- Can for three nested compression springs that relieve a robot's shoulder. It swings on two side bearings while a rod draws the springs together.
- Datum: midpoint between the bearings; x along the rod, forward.
- Side bearings: Ø55 × 20, outer faces at y = ±190, with a 25 wide inner ring. The ears that carry them stand at y = ±196.
- Springs press forward on a wall at x = 338. Outside diameters 310, 250 and 200; the smallest has a 164 bore.
- Rod guide: Ø90 barrel, flange on x = 378 with six M10 screws on Ø124, first at 30°.
- Rear lid at x = −170: eight M10 screws on Ø352, first at 22.5°.
- A Ø292 piston travels inside.
- Pull 20 to 36 kN each stroke, 38 kN in an overrun.
- The moving rod displaces air, which needs an M16 breather on top.
- 2,000 a year.

The can needs a closed front, an open rear and two side bosses in one stiff piece, so it is sand-cast in ductile iron, lying on one core.

The bore is 322 mm, which leaves the outer spring 6 mm all round. The wall is 15 mm. In plain tension it bears only 38,000 / (π × 337 × 15) = 2.4 MPa, so casting and handling set it, not strength.

The springs load the front wall in bending. It is 32 mm thick out to 240 mm diameter and slopes off toward the rim. A 12 mm high pilot, 160 mm across, centres the smallest spring.

Each side bearing carries half the pull: 19 kN over 55 × 20 mm is 17 MPa. The seats are bored from outside, with a relief behind for the wider inner ring.

The lid's screws lie on the can's own outside diameter, so eight lobes carry them and the rest of the flange stays slim. The mould parts along the can's axis, in the upright plane y = 0, so that the side bosses draw straight out. Left round, the four lobes nearest the parting would overhang the flange by 4 mm on the side toward it, and the pattern would tear the sand there. So those four run from their widest point straight to the flange's rim, with 1.5° of draft. Rear flange, front face and bosses are the only milled faces.

CAD program (FreeCAD, mm):

```python
"""Balancer housing."""

import math

import FreeCAD as App
import Part
from FreeCAD import Vector

UP, FORE, AFT, LEFT, RIGHT = (Vector(*v) for v in ((0, 0, 1), (1, 0, 0), (-1, 0, 0), (0, 1, 0), (0, -1, 0)))


def polar(radius, angle, about=(0, 0)):
    return about[0] + radius * math.cos(math.radians(angle)), about[1] + radius * math.sin(math.radians(angle))


def evenly(count, first=0):
    return [first + 360 * k / count for k in range(count)]


def ring(x, circle, angles):
    return [Vector(x, *polar(circle / 2, a)) for a in angles]


DRAFT = 1.5
STOCK = 3
LEAD_IN = 0.8
PITCH = {8: 1.25, 10: 1.5}
DRILL_POINT = 0.182
TOOLING = 6.8  # holes by which a casting is screwed to the fixture; later they drain it, or are shut
SET_SCREW = 12
PORT = 16
PORT_PITCH = 1.5


def housing_bore(outside):
    """A press fit for the outer ring."""
    return outside - (0.02 if outside <= 45 else 0.03 if outside <= 100 else 0.075)


TRUNNION_BEARING_OUTSIDE = 55
TRUNNION_BEARING_WIDTH = 20
TRUNNION_BALL = 25


def tangents(circles):
    """A belt anticlockwise round circles (u, v, radius): the direction from each centre to where it leaves."""
    return [math.degrees(math.atan2(b[1] - a[1], b[0] - a[0]) - math.acos((a[2] - b[2]) / math.dist(a[:2], b[:2]))) for a, b in zip(circles, circles[1:] + circles[:1])]


CAN_D = 352
CAN_WALL = 15
CAN_FLANGE = 368
CAN_REAR = -170
CAN_SHOULDER = 346
CAN_FRONT = 378
SPRING_FLOOR = 338
CAN_BOSS = 190
SLEEVE_D = 90
INNER_SPRING_WIRE = 18
INNER_SPRING_OUTER = 200
CAN_PLATE_HOLES = ring(CAN_REAR, 352, evenly(8, 22.5))
CAN_LOBES = [(p.y, p.z, 17) for p in CAN_PLATE_HOLES]
CAN_SLEEVE_HOLES = ring(CAN_FRONT, 124, evenly(6, 30))
CAN_PORT = Vector(88, 0, CAN_D / 2 + 10)
CAN_TOOLING = ring(CAN_FRONT - 8, 196, evenly(4, 45))


def contour(points):
    """A closed wire through (u, v) or (u, v, corner radius), in the XZ plane."""
    flat, legs = [Vector(p[0], 0, p[1]) for p in points], []
    for k, (p, here) in enumerate(zip(points, flat)):
        if len(p) < 3:
            legs.append([here])
            continue
        a = (flat[k - 1] - here).normalize()
        b = (flat[(k + 1) % len(flat)] - here).normalize()
        half = math.acos(a.dot(b)) / 2
        middle = (a + b).normalize()
        legs.append([here + a * (p[2] / math.tan(half)), here + middle * (p[2] / math.sin(half) - p[2]), here + b * (p[2] / math.tan(half))])
    edges = []
    for leg, onward in zip(legs, legs[1:] + legs[:1]):
        if len(leg) > 1:
            edges.append(Part.Arc(*leg).toShape())
        edges.append(Part.LineSegment(leg[-1], onward[0]).toShape())
    return Part.Wire(edges)


def belt(x, circles, inset=0.0):
    """The outline round circles (y, z, radius), at x."""
    ways, edges = tangents(circles), []
    for k, (a, b) in enumerate(zip(circles, circles[1:] + circles[:1])):
        sweep = (ways[k] - ways[k - 1]) % 360
        edges.append(Part.Arc(*[Vector(x, *polar(a[2] - inset, ways[k - 1] + sweep * t, a)) for t in (0, 0.5, 1)]).toShape())
        edges.append(Part.LineSegment(Vector(x, *polar(a[2] - inset, ways[k], a)), Vector(x, *polar(b[2] - inset, ways[k], b))).toShape())
    return Part.Wire(edges)


def turned(profile, at, out):
    """(radius, height[, corner radius]) revolved about the direction out through at."""
    body = Part.Face(contour(profile)).revolve(Vector(0, 0, 0), Vector(0, 0, 1), 360)
    body.Placement = App.Placement(at, App.Rotation(Vector(0, 0, 1), out))
    return body


def drafted(x, circles, height, edge, draft=DRAFT):
    """A belt outline drawn forward from x, narrowing by the draft, with its far edges rounded."""
    far = x + height
    body = Part.makeLoft([belt(x, circles), belt(far, circles, height * math.tan(math.radians(draft)))], True, True)
    return body.makeFillet(edge, [e for e in body.Edges if all(abs(v.X - far) < 1e-3 for v in e.Vertexes)])


def boss(at, out, d, height, edge=2, draft=3):
    """A round boss whose face, d across, lies at that point."""
    return turned([(0, -height), (d / 2 + height * math.tan(math.radians(draft)), -height), (d / 2, 0, edge) if edge else (d / 2, 0), (0, 0)], at, out)


def seat(at, out, d, height, mouth=0):
    """The metal above a machined face; mouth: where the lead-in is."""
    r, top = d / 2, height + 0.5
    wall = [(r, mouth - LEAD_IN), (r + LEAD_IN + 0.5, mouth + 0.5)] if mouth else [(r, top)]
    return turned([(0, 0), (r, 0), *wall, (0, wall[-1][1])], at, out)


def clear_holes(places, out, d, depth):
    return [turned([(0, 2), (d / 2, 2), (d / 2, -depth), (0, -depth)], p, out) for p in places]


def tapped_holes(places, out, d, depth, pitch=None):
    pitch = pitch or PITCH[d]
    drill, deep = round(d - pitch + 0.01, 1), depth + 2.5 * pitch
    profile = [(0, 2), (d / 2, 2), (d / 2, -depth), (drill / 2, -depth), (drill / 2, -deep), (0, -deep - drill * DRILL_POINT)]
    return [turned(profile, p, out) for p in places]


def can_side(out):
    deep, relief = TRUNNION_BEARING_WIDTH, (TRUNNION_BALL - TRUNNION_BEARING_WIDTH) / 2 + 1
    return [
        seat(out * CAN_BOSS, out, 116, STOCK + 1),  # trunnion face
        seat(out * (CAN_BOSS - deep), out, housing_bore(TRUNNION_BEARING_OUTSIDE), deep, deep),  # bearing seat
        seat(out * (CAN_BOSS - deep - relief), out, 48, relief),  # relief
    ]


def can_lobe(y, z, r):
    """A lobe and its root in the flange. The mould parts at y = 0; the four lobes nearest to that run on toward it, with draft, until the rim covers them."""
    root, rise = (0.8 * y, 0.8 * z, 38), 0.6 * abs(y) * math.tan(math.radians(DRAFT))
    if abs(y) > abs(z):
        return [(y, z, r), root]
    return [(y, z, r), (0.4 * y, z + math.copysign(rise, z), r), root][::1 if y * z > 0 else -1]


def can_skin():
    r, rim = CAN_D / 2, CAN_FLANGE / 2
    skin = turned([(0, CAN_REAR - STOCK), (rim, CAN_REAR - STOCK), (rim, -122, 8), (r, -110, 8), (r, CAN_SHOULDER, 14), (120, CAN_FRONT - 8, 20), (84, CAN_FRONT - 8), (78, CAN_FRONT + STOCK), (0, CAN_FRONT + STOCK)], Vector(0, 0, 0), FORE)
    bosses = [boss(out * (CAN_BOSS + STOCK), out, 104, 34, 0, 10) for out in (LEFT, RIGHT)]
    bosses.append(boss(CAN_PORT, UP, 40, 16, 3, 20))
    lobes = [drafted(CAN_REAR - STOCK, can_lobe(*lobe), 48, edge=4) for lobe in CAN_LOBES]
    return skin.multiFuse(bosses + lobes).removeSplitter()


def can_room():
    inside, pilot = CAN_D / 2 - CAN_WALL, INNER_SPRING_OUTER / 2 - INNER_SPRING_WIRE - 2
    return turned([(0, CAN_REAR - 8), (inside, CAN_REAR - 8), (inside, SPRING_FLOOR, 5), (pilot, SPRING_FLOOR), (pilot - 4, SPRING_FLOOR - 12), (40, SPRING_FLOOR - 12), (40, CAN_FRONT + 8), (0, CAN_FRONT + 8)], Vector(0, 0, 0), FORE)


sleeve_depth = CAN_FRONT - SPRING_FLOOR + 13
cutters = [
    seat(Vector(CAN_REAR, 0, 0), AFT, CAN_FLANGE + 26, STOCK + 1),  # rear flange
    *tapped_holes(CAN_PLATE_HOLES, AFT, 10, 22),  # rear plate
    seat(Vector(CAN_FRONT, 0, 0), FORE, 164, STOCK + 1),  # sleeve face
    seat(Vector(SPRING_FLOOR - 13, 0, 0), FORE, SLEEVE_D, sleeve_depth, sleeve_depth),  # sleeve bore
    *tapped_holes(CAN_SLEEVE_HOLES, FORE, 10, 20),  # guide sleeve
    *can_side(RIGHT),
    *can_side(LEFT),
    *tapped_holes([CAN_PORT], UP, PORT, 30, PORT_PITCH),  # grease port
    *clear_holes(CAN_TOOLING, FORE, TOOLING, 42),  # tooling holes
    *clear_holes(CAN_TOOLING, FORE, 8, SET_SCREW + 2),  # blanking screws
]

housing = can_skin().cut(can_room())
housing = housing.cut(cutters)

result = housing
Part.show(result)
```
